- Job: the common pivot of a bench tube bender. It centres a standing die and carries the swinging arm above it.
- Datum: the top face of the base's boss, z = 0, upward positive.
- Base: bore 28 H7, 40 mm deep below the datum. The joint is permanent.
- Die: bore 30 mm, from z = 0 to 42. It lifts off for a change of size.
- Arm: bore 25 mm, from z = 42 to 80. It must rest on the die's hub at z = 42, and it also lifts off.
- Motion: the arm swings about half a turn and back for each bend, greased, a few dozen times a day.
- Load: the arm pulls sideways with 7.9 kN along a line at z = 21.
- Quantity: 3,000 a year, for indoor workshops.

The arm's pull acts 21 mm below the mouth of its bore, so the post sees 7.9 kN x 21 mm = 166 N m there. On the 25 mm section that is about 109 MPa. 42CrMo4 carries this easily and can be hardened for the rubbing, so I turn the post from bar, harden it and grind the seats.

The lower seat is 28.045 mm by 38 mm, a press fit in the H7 bore, and it stops on the shoulder of the 30 mm section. The two upper sections are ground 0.08 mm under their bores, so that die and arm lift off by hand without rocking much.

The die's section ends at 41.5 mm, half a millimetre below the hub's top. The arm therefore rests on the hub and not on the post's step. The top is flush with the arm at 80 mm. Chamfers of 0.8 mm at both ends and at the step lead the parts on.

The model, in OpenSCAD:

```openscad
// Post.

$fn = 96;

TUBE_Z = 61;
CHAMFER = 0.8;
POST_PRESS = 0.045;
BOSS_H = 40;
POST_SEAT_D = 28;  // pressed into the base
POST_SEAT_L = 38;
POST_DIE_D = 30;
POST_ARM_D = 25;
POST_PLAY = 0.08;
HUB_HALF = TUBE_Z - BOSS_H;
ARM_TOP = 59;
POST_STEP = 2 * HUB_HALF - 0.5;
POST_TOP = HUB_HALF + ARM_TOP;

module post() {
    seat_r = (POST_SEAT_D + POST_PRESS) / 2;
    die_r = (POST_DIE_D - POST_PLAY) / 2;
    arm_r = (POST_ARM_D - POST_PLAY) / 2;

    rotate_extrude()
        polygon([
            [0, -POST_SEAT_L],
            [seat_r - CHAMFER, -POST_SEAT_L],
            [seat_r, -POST_SEAT_L + CHAMFER],
            [seat_r, 0],
            [die_r, 0],
            [die_r, POST_STEP - CHAMFER],
            [die_r - CHAMFER, POST_STEP],
            [arm_r, POST_STEP],
            [arm_r, POST_TOP - CHAMFER],
            [arm_r - CHAMFER, POST_TOP],
            [0, POST_TOP]
        ]);
}

post();
```
